Five million times a year, a syringe will be screwed onto this part, which leads the sample onto a 25 mm filter membrane and closes the housing for good, with the membrane sealed all round its edge. Measured from z = 0 under the 0.13 mm thick, 75% porous membrane, the natural polypropylene outlet half offers a flat land at z = 0 from 21.2 to 25.3 mm diameter, a stop at z = 0.2 from there to 26.1 mm, and a skirt of 26.1 mm bore and 28.6 mm outside up to z = 1.8; a ring moulded on afterwards covers everything outside 21.6 mm. The inlet is an ISO 80369-7 female Luer lock (mouth 4.270 to 4.315 mm, 6% taper, 7.5 mm deep or more, lugs 7.73 to 7.83 mm across), pressure is 5.2 bar with no burst at 15.6 bar, and a pulled plunger must not tear the membrane.

I mould it in natural medical polypropylene, so that it welds to the outlet half in one ultrasonic stroke.

A bead on a 23 mm circle, 1 mm wide and 0.45 mm high, melts through the pores and spreads to a band about 1.5 mm wide. Outside it, a 26 mm pilot centres the part, and a spigot 0.3 mm a side larger than the skirt's bore melts in over 1 mm. The rim stays narrower than the skirt, leaving an open step for flash.

The disc is 1.9 mm thick at the window and 2.3 mm at the hub. The thin end sees 0.75 × 1.56 × (10.6/1.9)² = 36 MPa at 15.6 bar, past yield, so burst must be tested. Seven rib rings 0.17 mm above the membrane catch it, except over the middle 6.3 mm.

The socket is 8 mm deep in a 6.3 mm hub. The two lugs are 5.7 mm wide with 28° flanks, so two mould slides can leave them.

The part in CadQuery (millimetres):

```python
"""Inlet half."""

from math import radians, tan
import cadquery as cq

LEDGE_H = 0.2  # the inlet half lands on this ledge round the seat, so its flat land never crushes the disc
BEAD_D, BEAD_W, BEAD_H = 23, 1, 0.45  # melts through the pores into the outlet's land: a fused band 1.5 wide seals the disc and ties the halves
CHAMBER_D = 21.2  # 3.5 cm2 of membrane is wetted, 2.6 of it over the outlet's grooves
INLET_WALL = 1.9
FACE_SLOPE = 3  # the inlet's wall grows from the window to the hub, which is also draft for the slides
DRAFT = 1
SKIRT_BORE_D = 26.1
SHEAR = 0.3  # a side: the spigot melts this far into the skirt, over a depth of 1 and the shoulder
PILOT_L, PILOT_PLAY = 0.5, 0.05  # centres the inlet half in the skirt before the weld starts; the play is a side
LEAD_IN = 0.1  # on the pilot and on the spigot's shoulder
RIB_OUTER_R, RIB_DRAFT = 10, 10
LANES = 8
INLET_RIBS, INLET_PITCH, INLET_RIB_W, INLET_LANE_W = 7, 1.1, 0.6, 1
INLET_RIB_H = 0.3
HEADROOM = 0.1  # the inlet's ribs stand back from its land
LUER_TAPER = 0.06
MOUTH_D, MOUTH_CHAMFER, SOCKET_DEPTH = 4.3, 0.15, 8
HUB_D, HUB_L = 6.3, 10
HUB_ROOT_R = 1
INLET_BORE_D = 3.4
LUG_D, LUG_LEAD = 7.78, 5
LUG_CREST, LUG_FLANK = 0.4, 28
LUG_W = 5.7  # the lugs end just short of the hub's sides, where their flanks would hook the slides
LUG_SINK = 0.1  # a lug's root lies this far inside the hub
LUG_ARC, LUG_DROP = 150, 1  # the drop is from the mouth to the middle of a lug
WINDOW_D = 21.6


def lean(length, angle=DRAFT):
    """How far a drafted face leans over this length."""
    return length * tan(radians(angle))


CEILING_Z = LEDGE_H + HEADROOM + INLET_RIB_H
INLET_FACE_Z = CEILING_Z + INLET_WALL  # at the window's edge
MOUTH_Z = INLET_FACE_Z + HUB_L
SOCKET_FLOOR_Z = MOUTH_Z - SOCKET_DEPTH
SPIGOT_R = SKIRT_BORE_D / 2 + SHEAR  # at the level of the ledge
RIM_Z = INLET_FACE_Z - lean(SPIGOT_R - WINDOW_D / 2, FACE_SLOPE)
RIM_R = SPIGOT_R + lean(RIM_Z - LEDGE_H)


def ribs(count, pitch, width, height, flank, lane_w):
    """Concentric ribs standing on z = 0, cut into arcs by the radial lanes."""
    profiles = (
        cq.Sketch()
        .push([(RIB_OUTER_R - i * pitch, height / 2) for i in range(count)])
        .trapezoid(width, height, 90 - flank)
    )
    field = cq.Workplane("XZ").placeSketch(profiles).revolve(360, (0, 0, 0), (0, 1, 0))
    floor_w = lane_w - 2 * lean(height, RIB_DRAFT)
    lane_profile = cq.Sketch().push([(0, height / 2)]).trapezoid(floor_w, height, 90 + RIB_DRAFT)
    lane = cq.Workplane("XZ").placeSketch(lane_profile).extrude(CHAMBER_D / 2, both=True)
    for i in range(LANES // 2):
        field = field.cut(lane.rotate((0, 0, 0), (0, 0, 1), i * 360 / LANES))
    return field


def lug():
    """One start of the right-hand lock thread, trimmed at both sides and flush with the hub's mouth."""
    rise = LUG_LEAD * LUG_ARC / 360
    start_z = MOUTH_Z - LUG_DROP - rise / 2
    root_r = HUB_D / 2 - LUG_SINK
    root = LUG_CREST + 2 * lean(LUG_D / 2 - root_r, LUG_FLANK)
    path = cq.Wire.makeHelix(LUG_LEAD, rise, HUB_D / 2, center=cq.Vector(0, 0, start_z))
    thread = (
        cq.Workplane("XZ")
        .polyline([
            (root_r, start_z - root / 2),
            (LUG_D / 2, start_z - LUG_CREST / 2),
            (LUG_D / 2, start_z + LUG_CREST / 2),
            (root_r, start_z + root / 2),
        ])
        .close()
        .sweep(path, isFrenet=True, transition="transformed")
        .rotate((0, 0, 0), (0, 0, 1), -LUG_ARC / 2)
    )
    return thread.intersect(cq.Workplane("XY").box(2 * LUG_D, LUG_W, 2 * MOUTH_Z))


rib_field, lock_lug = ribs(INLET_RIBS, INLET_PITCH, INLET_RIB_W, INLET_RIB_H, RIB_DRAFT, INLET_LANE_W), lug()
pilot_r = SKIRT_BORE_D / 2 - PILOT_PLAY
hub_root_z = INLET_FACE_Z + lean((WINDOW_D - HUB_D) / 2, FACE_SLOPE)
points = [
    (INLET_BORE_D / 2 + lean(SOCKET_FLOOR_Z - CEILING_Z), CEILING_Z),
    (CHAMBER_D / 2 - lean(CEILING_Z - LEDGE_H, RIB_DRAFT), CEILING_Z),
    (CHAMBER_D / 2, LEDGE_H),
    # the bead, with flanks at 45 degrees
    ((BEAD_D - BEAD_W) / 2, LEDGE_H),
    ((BEAD_D - BEAD_W) / 2 + BEAD_H, LEDGE_H - BEAD_H),
    ((BEAD_D + BEAD_W) / 2 - BEAD_H, LEDGE_H - BEAD_H),
    ((BEAD_D + BEAD_W) / 2, LEDGE_H),
    (pilot_r, LEDGE_H),
    (pilot_r + lean(PILOT_L), LEDGE_H + PILOT_L),
    (SPIGOT_R + lean(PILOT_L + LEAD_IN), LEDGE_H + PILOT_L + LEAD_IN),
    (RIM_R, RIM_Z),
    (WINDOW_D / 2, INLET_FACE_Z),
    (HUB_D / 2, hub_root_z),
    (HUB_D / 2, MOUTH_Z),
    (MOUTH_D / 2, MOUTH_Z),
    ((MOUTH_D - LUER_TAPER * SOCKET_DEPTH) / 2, SOCKET_FLOOR_Z),
    (INLET_BORE_D / 2, SOCKET_FLOOR_Z),
]
section = (
    cq.Sketch()
    .polygon(points + points[:1])
    .vertices(cq.selectors.NearestToPointSelector((MOUTH_D / 2, MOUTH_Z, 0)))
    .chamfer(MOUTH_CHAMFER)
    .reset()
    .vertices(cq.selectors.NearestToPointSelector((pilot_r, LEDGE_H, 0)))
    .chamfer(LEAD_IN)
    .reset()
    .vertices(cq.selectors.NearestToPointSelector((HUB_D / 2, hub_root_z, 0)))
    .fillet(HUB_ROOT_R)
    .reset()
)
half = (
    cq.Workplane("XZ")
    .placeSketch(section)
    .revolve(360, (0, 0, 0), (0, 1, 0))
    .union(rib_field.rotate((0, 0, 0), (1, 0, 0), 180).translate((0, 0, CEILING_Z)))
    .union(lock_lug)
    .union(lock_lug.rotate((0, 0, 0), (0, 0, 1), 180))
)

result = half
```
